Three leads, two of 3.4 mm and one of 2 mm, run through a drone's hollow arm into a motor pod, and rain that has entered the arm must not follow them. They pass from arm to pod through a 20 mm bore in a wall 4 mm thick. On the arm's side of that wall a tube with a 23 mm bore begins, and a drain hole lies just in front of the wall, so water must be able to reach it round this seal. It is fitted by hand from the pod's side, where the leads spread out to a circuit board. The range is −15 to 50 °C; at six per aircraft, 900 are needed a year.

A seal that grips three leads and a bore at once, and goes in by hand, calls for soft rubber. EPDM stands up to weather and cold, and moulding forms the whole seal in one piece.

It is a cup with its open end toward the pod. A band 20.4 mm across and 4 mm long fills the wall's bore with 0.2 mm of squeeze all round. A 1 mm flange behind it stops against the wall, so the bung can't be pushed through into the arm.

The cup reaches 8 mm into the tube and is 19.2 mm across there. That leaves 1.9 mm all round for water to run past to the drain.

Its floor is 3 mm thick, with three holes 0.3 mm smaller than their leads and at least 2.6 mm of rubber between them. Inside, the cup widens toward its mouth, which frees the mould's core and gives the leads room to spread.

The part in OpenSCAD (millimetres):

```openscad
// Arm bung. A rubber cup about the arm's axis (here z, pointing into the pod; y is up), pushed into the wall's bore from the pod's side.
// z = 0 is at the motor's axis, and the wall lies from z = -32 to -28. The cup's floor seals round the three leads,
// and it stands clear of the tube's bore, so that rain in a folded arm runs round it to the drain hole.

$fn = 96;
eps = 0.01;

ARM_WIRES = [3.4, 3.4, 2];  // diameters
WIRE_WAY = 20;
POD_FLOOR = -32;
POD_ROOM_X = -28;
BUNG_X = -40;
BUNG_FLOOR = 3;
BUNG_WALL = 1.2;
BUNG_WIRES = [[3.6, 1.5], [-3.6, 1.5], [0, 5]];  // its leads' x and y

seat = WIRE_WAY / 2 + 0.2;
cup = WIRE_WAY / 2 - 0.4;
bore = cup - BUNG_WALL;

function unit(v) = v / norm(v);

// The arc of radius r that rounds corner p between its neighbours a and b.
function arc(a, p, b, r, steps = 16) =
    let (
        u = unit(a - p),
        v = unit(b - p),
        m = unit(u + v),
        half = acos(u * v) / 2,
        centre = p + m * r / sin(half),
        turn = sign(u[0] * v[1] - u[1] * v[0]) * (90 - half)
    )
    [for (i = [0 : steps])
        let (t = turn * (1 - 2 * i / steps))
        centre - r * [m[0] * cos(t) - m[1] * sin(t), m[0] * sin(t) + m[1] * cos(t)]];

// A face through corners [u, v] or [u, v, radius].
module outline(corners) {
    n = len(corners);
    xy = [for (c = corners) [c[0], c[1]]];
    polygon([for (i = [0 : n - 1])
        each len(corners[i]) > 2
            ? arc(xy[(i + n - 1) % n], xy[i], xy[(i + 1) % n], corners[i][2])
            : [xy[i]]]);
}

difference() {
    rotate_extrude()
        outline([
            [0, BUNG_X],
            [cup - 0.2, BUNG_X, 1],
            [cup, POD_FLOOR - 1],
            [seat, POD_FLOOR],
            [seat, POD_ROOM_X],
            [seat + 0.6, POD_ROOM_X],
            [seat + 0.6, POD_ROOM_X + 1],
            [bore + 0.8, POD_ROOM_X + 1],
            [bore, BUNG_X + BUNG_FLOOR, 0.5],
            [0, BUNG_X + BUNG_FLOOR]
        ]);

    for (i = [0 : len(BUNG_WIRES) - 1])
        translate([BUNG_WIRES[i][0], BUNG_WIRES[i][1], BUNG_X - eps])
            cylinder(d = ARM_WIRES[i] - 0.3, h = BUNG_FLOOR + 2 * eps);
}
```
